Four mesh discs steady the gas just inside the inlet port of our flow controller. We need the piece that holds them down, and it must come out through the port when they are changed. Measured from the port's mouth, the stack ends at 16.3 mm in a steel ring, 7.1 mm outside and 5.0 mm inside. The port is tapped M8x0.75 from 12.8 to 17.8 mm. Ahead of that the way in narrows to 8.1 mm, and a tube fitting fills the first 4.5 mm. The whole flow passes through this piece: up to 2 L/min of clean, dry air, nitrogen, argon or carbon dioxide at 5 to 45 °C. Pressure is practically equal on both its ends, so tightening is its only real load. Quantity: 5,000 a year.

A hollow screw clamps the discs and lets the gas through its middle. I turn it from 303 stainless bar, which cuts freely, and passivate it, since gas touches every face.

The bore is 5.0 mm, as in the ring it presses on, so no step lies between them. At 2 L/min the gas moves at 1.7 m/s there (33,300 mm³/s over 19.6 mm²). Under the thread's root about 1 mm of wall remains.

The screw is 4 mm long. Its rear 0.5 mm stands out of the tapped length and its nose has a 0.5 mm chamfer, so 3 mm of thread engages, which is four turns. The chamfer leaves a nose 7.0 mm across, which covers nearly all of the ring.

A head wider than the thread would not pass the 8.1 mm way in. I cut a slot across the rear end instead, 1 mm wide and 1.2 mm deep, for a blade put down the port.

CAD program (build123d, mm):

```python
"""Screen retainer. A hollow screw, M8x0.75, that clamps the screens and comes out through the inlet; z = 0 is its nose."""

from build123d import *

CUT = Mode.SUBTRACT
SCREEN_OPEN = 5
RETAINER_D = 8
RETAINER_LONG = 4
RETAINER_SLOT = (1, 1.2)


def turned(profile, plane=Plane.XY, mode=Mode.ADD):
    """Revolves a half section of (diameter, z) about the plane's normal."""
    with BuildSketch(Plane(plane.origin, x_dir=plane.x_dir, z_dir=-plane.y_dir)) as section:
        Polygon(*[(d / 2, z) for d, z in profile], align=None)
    revolve(section.sketch, Axis(plane.origin, plane.z_dir), mode=mode)


def slab(xs, ys, zs, mode=Mode.ADD):
    with Locations((min(xs), min(ys), min(zs))):
        Box(*[abs(b - a) for a, b in (xs, ys, zs)], align=Align.MIN, mode=mode)


def span(width, middle=0):
    return middle - width / 2, middle + width / 2


end, (wide, deep) = RETAINER_D - 1, RETAINER_SLOT
with BuildPart() as p:
    turned([(SCREEN_OPEN, 0), (end, 0), (RETAINER_D, -0.5), (RETAINER_D, -RETAINER_LONG), (SCREEN_OPEN, -RETAINER_LONG)])
    slab(span(RETAINER_D), span(wide), (-RETAINER_LONG, deep - RETAINER_LONG), CUT)

result = p.part
```
